The electronics on top of a camera drone need a cover. Datum is the top face and centre of the hub plate, 192 mm across.

Under the cover sit a round board of 84 mm radius, 12 mm up, and motor wires that bulge to 91 mm radius at 15 mm height and 86 mm at 35 mm. A stack of square boards reaches 36 mm from the centre at 64 mm height. On its top, 68 mm up, is a satellite aerial that must see the sky. Four holders stand at 90°, one of them at the front. Their outer faces lie on a radius of 94.1 mm at the plate and lean inward by 4°; each has an M3 thread 7 mm up.

The boards give off up to about 18 W, and air can enter from below through the plate. The craft stands in full sun. Propeller tips come no nearer than 260 mm from the centre. Weight counts. 300 a year.

A satellite aerial rules out metal, and sun calls for a plastic that lasts outdoors: white ASA, which also stays cooler than a dark cover. At 300 a year a light shell this size is vacuum formed over a raised tool, then trimmed and drilled.

The wires near the rim set the width, and the board stack needs 68 mm of height. A shape close to a half ball, 95 mm in radius and 95 mm high, clears both and is stiff with a wall of only 0.85 mm. The lowest 12 mm is a straight band leaning 4°. It releases from the tool and lies flat on the holders' faces.

Four 3.6 mm holes take the M3 screws, with some play for a formed part. The trimmed rim stays 0.3 mm above the plate, so the screws seat the band and the rim does not ride on the plate. Warm air leaves by a 20 mm hole above the front screw, 35° up.

The model, in CadQuery:

```python
"""Dome. The origin is the centre of the plate's top face; the front lies at 45 degrees, midway between +X and +Y."""

import math
import cadquery as cq

DOME_R, DOME_H, DOME_WALL, DOME_BAND, DOME_DRAFT, DOME_SHOULDER = 95, 95, 0.85, 12, 4, (66, 69)
DOME_RIM_Z = 0.3
DOME_VENT_D, DOME_VENT_RISE = 20, 35  # lets the controllers' warm air out at the front
HOLDER_COUNT = 4
DOME_SCREW_Z = 7
DOME_HOLE = 3.6


def tan(degrees):
    return math.tan(math.radians(degrees))


def polar(radius, degrees):
    return radius * math.cos(math.radians(degrees)), radius * math.sin(math.radians(degrees))


DOME_SCREW = cq.Plane(
    origin=(DOME_R - DOME_SCREW_Z * tan(DOME_DRAFT), 0, DOME_SCREW_Z),
    xDir=(0, 1, 0),
    normal=(1, 0, tan(DOME_DRAFT)),
)
DOME_VENT = cq.Plane(origin=(0, 0, 0), normal=(*polar(1, 45), tan(DOME_VENT_RISE)))


def dome_section(inset):
    """Half of the dome's section, so far inside its skin."""
    rim, band, top = (DOME_R - inset, 0), (DOME_R - inset - DOME_BAND * tan(DOME_DRAFT), DOME_BAND), (0, DOME_H - inset)
    shoulder = tuple(v - inset * math.sqrt(0.5) for v in DOME_SHOULDER)
    return (
        cq.Workplane("XZ")
        .moveTo(0, 0)
        .lineTo(*rim)
        .lineTo(*band)
        .spline([shoulder, top], tangents=[(-tan(DOME_DRAFT), 1), (-1, 0)], includeCurrent=True)
        .close()
    )


dome = (
    dome_section(0).revolve(360, (0, 0), (0, 1))
    .cut(dome_section(DOME_WALL).revolve(360, (0, 0), (0, 1)))
    .cut(cq.Workplane("XY").circle(DOME_R + 1).extrude(DOME_RIM_Z, both=True))
)

screw_hole = cq.Workplane(DOME_SCREW).circle(DOME_HOLE / 2).extrude(3 * DOME_WALL, both=True)
for i in range(HOLDER_COUNT):
    dome = dome.cut(screw_hole.rotate((0, 0, 0), (0, 0, 1), 45 + i * 360 / HOLDER_COUNT))

vent = cq.Workplane(DOME_VENT).workplane(offset=DOME_R + 1).circle(DOME_VENT_D / 2).extrude(DOME_VENT_D / 2, both=True)
dome = dome.cut(vent)

result = dome
```
